A wide inset door in a television cabinet needs something to hang on at the edge of its opening. This upright provides it and also holds one end of a shelf.

Positions are from the front edge and half height:

- It fits between floor and top, 294 mm apart, and in front of a rail 360.5 mm back.
- Two hinge plates, centred at heights ±80, each have two holes 32 mm apart, 37 mm back. The plates are 2 mm thick.
- A child hanging on the door loads each hinge with about 700 N.
- Two 5 mm shelf pins, 8 mm long, sit 82 and 290 mm back, 2.5 mm up.
- The top has cam bolts at 44 and 316 mm and dowels at 76 and 284. The floor has dowels at 44 and 316 and 4 x 50 screws at 76 and 284. The rail has screws at heights ±18.
- Another board stands 33 mm behind the face away from the door.

Yearly need: 2,000.

The hinges decide this part. At 700 N each, I want a coarse thread, so the plate holes are 5 mm across and 12 mm deep for 6.3 x 13 euro screws, which reach 11 mm into the board. Their hold in MDF still has to be tested.

Only the door's side can be reached with a screwdriver, because the gap on the other side is 33 mm. The hinge holes, the shelf-pin holes and the two 15 mm cam bores are therefore all on that face. The cam bores lie 24 mm below the top edge and clear the upper hinge plate.

The board is 18 mm paper-faced MDF, 360.5 x 294 mm, bored flat from one face and then edge-bored. The shelf-pin holes stop at 9.5 mm. Screws hold the bottom and rear edges, where their heads are out of sight.

The model, in FreeCAD:

```python
"""Hinge panel."""

import FreeCAD as App
import Part
from FreeCAD import Vector

OVERALL_DEPTH = 400
HEIGHT = 450
BOARD = 18
BASE_H = 120  # floor to the underside of the carcass
PRESS_GAP = 3.5  # behind a shut door, as the push latch asks
DEPTH = OVERALL_DEPTH - BOARD - PRESS_GAP
INSIDE_H = HEIGHT - BASE_H - 2 * BOARD
RAIL_Y = DEPTH - BOARD
PIN_D, PIN_HOLE_DEPTH, PIN_YS = 5, 9.5, (82, 290)  # shelf pins
POCKET_DEPTH = 5
PIN_Z = POCKET_DEPTH - PIN_D / 2
HINGE_ZS = (-80, 80)
PLATE_SETBACK = 37
PLATE_SCREW_PITCH = 32
CAM_D = 15
CAM_BORE = 13.5
CAM_SETBACK = 24
BOLT_HOLE = 5
DOWEL_HOLE = 8
FACE_DEPTH = 12
EDGE_DEPTH = 20
LONG_PILOT = 2.8
LONG_PILOT_DEPTH = 34

TOP_CAMS, TOP_DOWELS = (44, 316), (76, 284)
BOTTOM_DOWELS, BOTTOM_SCREWS = (44, 316), (76, 284)
RAIL_SCREWS = (-18, 18)


def pairs(y, pitch):
    """Screw places of both hinges: (up, across)."""
    return [(z + side * pitch / 2, y) for z in HINGE_ZS for side in (-1, 1)]


def drill(shape, points, direction, diameter, depth):
    """Drill blind holes from the points into the shape."""
    for point in points:
        shape = shape.cut(Part.makeCylinder(diameter / 2, depth, point, direction))
    return shape


TOP = INSIDE_H / 2
BOTTOM = -INSIDE_H / 2
INNER = -BOARD / 2

UP = Vector(0, 0, 1)
DOWN = Vector(0, 0, -1)
FORWARD = Vector(0, -1, 0)
ACROSS = Vector(1, 0, 0)

panel = Part.makeBox(BOARD, RAIL_Y, INSIDE_H, Vector(INNER, 0, BOTTOM))

# Holes in the edges
panel = drill(panel, [Vector(0, y, TOP) for y in TOP_CAMS], DOWN, DOWEL_HOLE, CAM_SETBACK)
panel = drill(panel, [Vector(0, y, TOP) for y in TOP_DOWELS], DOWN, DOWEL_HOLE, EDGE_DEPTH)
panel = drill(panel, [Vector(0, y, BOTTOM) for y in BOTTOM_DOWELS], UP, DOWEL_HOLE, EDGE_DEPTH)
panel = drill(panel, [Vector(0, y, BOTTOM) for y in BOTTOM_SCREWS], UP, LONG_PILOT, LONG_PILOT_DEPTH)
panel = drill(panel, [Vector(0, RAIL_Y, z) for z in RAIL_SCREWS], FORWARD, LONG_PILOT, LONG_PILOT_DEPTH)

# Cam bores, shelf pins and hinge plates on the inner face
panel = drill(panel, [Vector(INNER, y, TOP - CAM_SETBACK) for y in TOP_CAMS], ACROSS, CAM_D, CAM_BORE)
panel = drill(panel, [Vector(INNER, y, PIN_Z) for y in PIN_YS], ACROSS, PIN_D, PIN_HOLE_DEPTH)
panel = drill(
    panel,
    [Vector(INNER, y, z) for z, y in pairs(PLATE_SETBACK, PLATE_SCREW_PITCH)],
    ACROSS,
    BOLT_HOLE,
    FACE_DEPTH,
)

result = panel
Part.show(result)
```
